Two front doors of a laboratory cabinet, each 378 x 628 mm and about 5 kg, swing 115° on upright pivots, and this part holds the pivot above and below each door's outer edge. From the pivot's axis, the frame's front face lies 11 behind and the cabinet's side 8 outward, where the frame's corner is rounded by 4.5; at the lower pivots that face is only the edge of a 12 mm plate, from 5 above the door's lower edge to 7 below it. The pivot is a shoulder screw with an M5 thread 6 long, driven from inside the door, the part must stay 1 clear of the door, whose back corner swings past within 1 of the frame, a fixed panel with a hole of 6.6 over each upper pivot begins 7 above the door's upper edge, and the lower pivot bears the door's whole 50 N; the yearly need is 160.

The lug is a small bracket that has to fit a 7 mm gap, so I make it a flat plate of 304, laser-cut, tapped M5 and TIG-welded on edge to the frame.

At 5 thick it gives the pivot screw six turns of thread. Above the door it leaves 1 to the door and 1 to the fixed panel. The screw's end stands out by that last 1, under the panel's hole.

The plate is 16 wide, with the hole in the middle of that width, so its side is flush with the cabinet's. Turned over, the same piece serves above and below, left and right. It reaches 11 back to the frame and 8 forward of the axis.

The frame's rounded corner and the lug's own, of 2, leave 9.5 of the width in contact. Welded right across there, the lug would bear the door's weight at 50 × 11 / (9.5 × 5² / 6) = 14 MPa, which is little for this steel. A bead on the face toward the door would foul the door as it swings, so I weld only the two ends of the edge, where the rounded corners leave grooves. Two beads 5 long with a throat of 2 bear 50 × 11 / (2 × 2 × 5² / 6) = 33 MPa, which is still little.

The part in FreeCAD (millimetres):

```python
"""Hinge lug."""

import FreeCAD as App
import Part
from FreeCAD import Vector

HALF = 380  # half the centre cabinet's width and depth
FRAME_Y = 355
PIVOT_IN = 8
PIVOT_BACK = 14
LUG = 5

reach = HALF - FRAME_Y - PIVOT_BACK
lug = Part.makeBox(2 * PIVOT_IN, reach + 8, LUG, Vector(-PIVOT_IN, -8, -LUG))
corners = [e for e in lug.Edges if e.BoundBox.ZLength > LUG / 2]
lug = lug.makeFillet(2, corners)
bore = Part.makeCylinder(5 / 2, LUG, Vector(0, 0, -LUG))
lug = lug.cut(bore)

result = lug
Part.show(result)
```
